On each side of a prosthetic ankle, a screw keeps the hinge shaft in its frame. This ring goes under the screw's head and, with it, is all of the hinge that the wearer sees.

Measured outward from the frame's face, on the shaft's axis:
- Frame and shaft end: flush at 0. The frame's bore is 12.8 mm across at its mouth and must be covered.
- Screw: M5, low head 8.5 mm across and 3.5 mm high.
- Foot cover: swings round the ring with a 15.8 mm hole, its wall from 0.4 to 2.2 mm.
- Outer shell: a 12.4 mm hole, its wall from 3.4 to 5.4 mm. The ring should fill it without touching, and stay below its outer face.

The only loads are the screw's clamping force and knocks. Sweat, rain. 300 a year.

Two holes of different size, one behind the other, give the ring its two diameters. A flange of 15 mm, 1.2 mm thick, covers the frame's bore and bears on the metal round it, with 0.4 mm of air to the foot cover. A cup of 11.8 mm rises from it to 4 mm and fills the shell's hole to within 0.3 mm all round, still 1.4 mm below the outer face.

The cup is 9.4 mm inside, so the 8.5 mm head drops in, and a 0.8 mm bevel finishes its mouth. The screw's hole is 5.3 mm.

All of it is round, so it is turned from bar. Stainless 303 cuts cleanly and needs no paint or plating where it shows. Strength decides nothing here.

The part in FreeCAD (millimetres):

```python
"""Pivot ring."""

import FreeCAD as App
import Part
from FreeCAD import Vector

PIVOT_RING, PIVOT_DISH = (5.3, 15, 1.2, 9.4, 11.8, 4), 0.8  # hole, flange, its thickness, cup inside and outside, height; the bright bevel in its mouth


def pivot_ring_profile():
    hole, flange, thick, inside, outside, height = PIVOT_RING
    return [(hole / 2, 0), (flange / 2, 0), (flange / 2, thick), (outside / 2, thick), (outside / 2, height - 0.15), (outside / 2 - 0.15, height),
            (inside / 2 + PIVOT_DISH, height), (inside / 2, height - PIVOT_DISH), (inside / 2, thick), (hole / 2, thick)]


profile = pivot_ring_profile()

points = [Vector(x, 0, z) for x, z in profile]
face = Part.Face(Part.makePolygon(points + points[:1]))
body = face.revolve(Vector(0, 0, 0), Vector(0, 0, 1), 360)

result = body
Part.show(result)
```
